The filter basket of a robotic pool cleaner needs a bottom that lets water in from below, keeps up to 20 N of wet debris in, and swings down 90° to drop it. From the centre of the basket frame's foot (188.9 × 110.9 mm outside, y forward), the frame offers hinge lugs at x = ±72.8 to ±77 mm with 3.3 mm holes at y = −61, z = 3.5 mm for 3 × 8 mm pins, and a barb 10 mm wide, which stands 1.6 mm out from its front wall, at z = 14 to 21 mm; the basket rests on a collar round the chassis's 130 × 32 mm inlet, 134.8 × 36.8 mm outside, centred at y = 8, z = −3 mm, between ribs 2.1 mm outside the foot. A rubber flap with three studs for 5 mm holes in a 2 mm wall, at x = 0 and ±45, y = 21 mm, closes the inlet, and 60,000 are made a year.

The bottom has to locate the frame, seal loosely on the collar and open by hand. PP suits it because the catch must bend thousands of times.

A 3 mm plate fills the height between foot and collar. A lip 4 mm high surrounds the foot with 0.15 mm of play and keeps the long walls from spreading. It stands 1.75 mm outside the foot, inside the chassis's ribs.

The inlet rises as a chimney, 34 mm above the plate, with the flap on top. The first half litre of debris that settles when the pump stops lies beside the chimney, below the flap. At its foot the opening is 132 × 34 mm, 1 mm clear of the slot all round, and its edge still bears on the collar.

The hinge ears stand 0.4 mm outside the frame's lugs, and the pins press into them. In front, a tongue with a window snaps over the barb. It gives 1.2 mm over the 17 mm that stand free above the lip, about 1.2% strain, which PP takes. Slides mould the ears' holes and the window.

CAD program (FreeCAD, mm):

```python
"""Basket floor. A tray: the frame's foot stands on it, inside its lip. The foot's centre lies at x = 0, y = 0, z = 24."""

import math
import FreeCAD as App
import Part
from FreeCAD import Vector

DOWN = Vector(0, 0, -1)
RIGHT = Vector(1, 0, 0)
SIDES = (1, -1)
DRAFT = 0.6
GAP = 0.4
PIN_PRESS = 2.92
INTAKE = (130, 32)
INTAKE_Y = -4
BASKET_Y = -12
BASKET = (192, 114)
BASKET_Z = (24, 172)
TRAP_Z, TRAP_HINGE, TRAP_LUG, CHIMNEY_TOP = 21, (-61, 27.5), (72.8, 77), 58
TRAP_LIP, TRAP_LIP_TOP, TRAP_PLAY, CATCH_Z = 1.75, 28, 0.15, 45


def level(z):
    return App.Placement(Vector(0, 0, z), App.Rotation())


def across(x):
    """Sketch plane in y and z, which looks along +x."""
    return App.Placement(Vector(x, 0, 0), App.Rotation(Vector(1, 1, 1), 120))


def lean(length, draft=DRAFT):
    return abs(length) * math.tan(math.radians(draft))


def outline(corners, grow=0):
    """A closed wire through corners (u, v) or (u, v, radius), grown outward."""
    spots = [Vector(c[0], c[1], 0) for c in corners]
    turn = math.copysign(1, sum(a.cross(b).z for a, b in zip(spots, spots[1:] + spots[:1])))
    ends = []
    for k, spot in enumerate(spots):
        a = (spot - spots[k - 1]).normalize()
        b = (spots[(k + 1) % len(spots)] - spot).normalize()
        spot = spot + Vector(a.y + b.y, -a.x - b.x, 0) * (turn * grow / (1 + a.dot(b)))
        if len(corners[k]) < 3 or not corners[k][2]:
            ends.append((spot,))
            continue
        radius = max(corners[k][2] + grow * turn * math.copysign(1, a.cross(b).z), 0.3)
        half = math.acos(a.dot(b)) / 2
        reach = radius * math.tan(half)
        middle = spot + (b - a).normalize() * (radius * (1 / math.cos(half) - 1))
        ends.append((spot - a * reach, middle, spot + b * reach))
    edges = []
    for here, there in zip(ends, ends[1:] + ends[:1]):
        if len(here) == 3:
            edges.append(Part.Arc(*here).toShape())
        if (there[0] - here[-1]).Length > 1e-5:
            edges.append(Part.LineSegment(here[-1], there[0]).toShape())
    return Part.Wire(edges)


def rect(u0, u1, v0, v1, radius=0):
    return [(u0, v0, radius), (u1, v0, radius), (u1, v1, radius), (u0, v1, radius)]


def centred(size, radius=0):
    return rect(-size[0] / 2, size[0] / 2, -size[1] / 2, size[1] / 2, radius)


def prism(plane, corners, length, draft=0, grow=0):
    """An outline drawn along the plane's normal (against it, if length is negative), which narrows by the draft."""
    start = outline(corners, grow)
    start.Placement = plane
    if not draft:
        return Part.Face(start).extrude(plane.Rotation.multVec(Vector(0, 0, length)))
    end = outline(corners, grow - lean(length, draft))
    end.Placement = plane * level(length)
    return Part.makeLoft([start, end], True, True)


def ear(x, corners, thick, root):
    """A flat ear at x, which stands up from its root; its inner face leans off for the draft."""
    side = math.copysign(1, x)
    wedge = prism(level(root - 10), centred((2 * abs(x) - 2 * lean(10), 600)), 60, -DRAFT)
    return prism(across(x), corners, side * thick).cut(wedge)


def basket_wall(z, half):
    return half - lean(BASKET_Z[1] - z)


CHIMNEY = rect(-INTAKE[0] / 2 - 1, INTAKE[0] / 2 + 1, INTAKE_Y - BASKET_Y - INTAKE[1] / 2 - 1, INTAKE_Y - BASKET_Y + INTAKE[1] / 2 + 1, 2)
INLET_STUDS = [(x, CHIMNEY[2][1] - 4) for x in (-45, 0, 45)]

y, z = TRAP_HINGE
top, front, foot = BASKET_Z[0], basket_wall(CATCH_Z, BASKET[1] / 2) + 0.3, -lean(BASKET_Z[1] - BASKET_Z[0])

floor = prism(level(TRAP_Z), centred(BASKET, 12), TRAP_LIP_TOP - TRAP_Z, DRAFT, foot + TRAP_LIP)
floor = floor.cut(prism(level(top), centred(BASKET, 12), TRAP_LIP_TOP - top, -1.5, foot + TRAP_PLAY))

# The raised inlet, with a ledge for its flap
floor = floor.fuse(prism(level(top - 1), CHIMNEY, CHIMNEY_TOP - top + 1, 1, 2.4))
floor = floor.cut(prism(level(TRAP_Z), CHIMNEY, CHIMNEY_TOP - 2 - TRAP_Z, 1))
ledge = rect(CHIMNEY[0][0] + 1.5, CHIMNEY[1][0] - 1.5, CHIMNEY[0][1] + 1.5, CHIMNEY[2][1] - 8.5, 2)
floor = floor.cut(prism(level(CHIMNEY_TOP), ledge, -3))
for at in INLET_STUDS:
    floor = floor.cut(Part.makeCylinder(5 / 2, 3, Vector(at[0], at[1], CHIMNEY_TOP), DOWN))

lug = [(y + 8, TRAP_Z), (y - 4, TRAP_Z, 3), (y - 4, z + 4, 3.9), (y + 4, z + 4, 3.9), (y + 4, top), (y + 8, top)]
for side in SIDES:
    floor = floor.fuse(ear(side * (TRAP_LUG[1] + GAP), lug, 4, TRAP_Z))
floor = floor.cut(Part.makeCylinder(PIN_PRESS / 2, 180, Vector(-90, y, z), RIGHT))

# The catch
floor = floor.fuse(Part.makeBox(22, 4.8, top - TRAP_Z, Vector(-11, front - 3, TRAP_Z)))
catch = [(front - 0.2, top), (front + 1.8, top), (front + 1.5, 50), (front + 3.4, 55), (front + 2.1, 55.5), (front + 0.1, 50.5)]
floor = floor.fuse(prism(across(-11), catch, 22))
floor = floor.cut(Part.makeBox(11, 4, CATCH_Z - 37, Vector(-5.5, front - 1, 37)))

result = floor.removeSplitter()
Part.show(result)
```
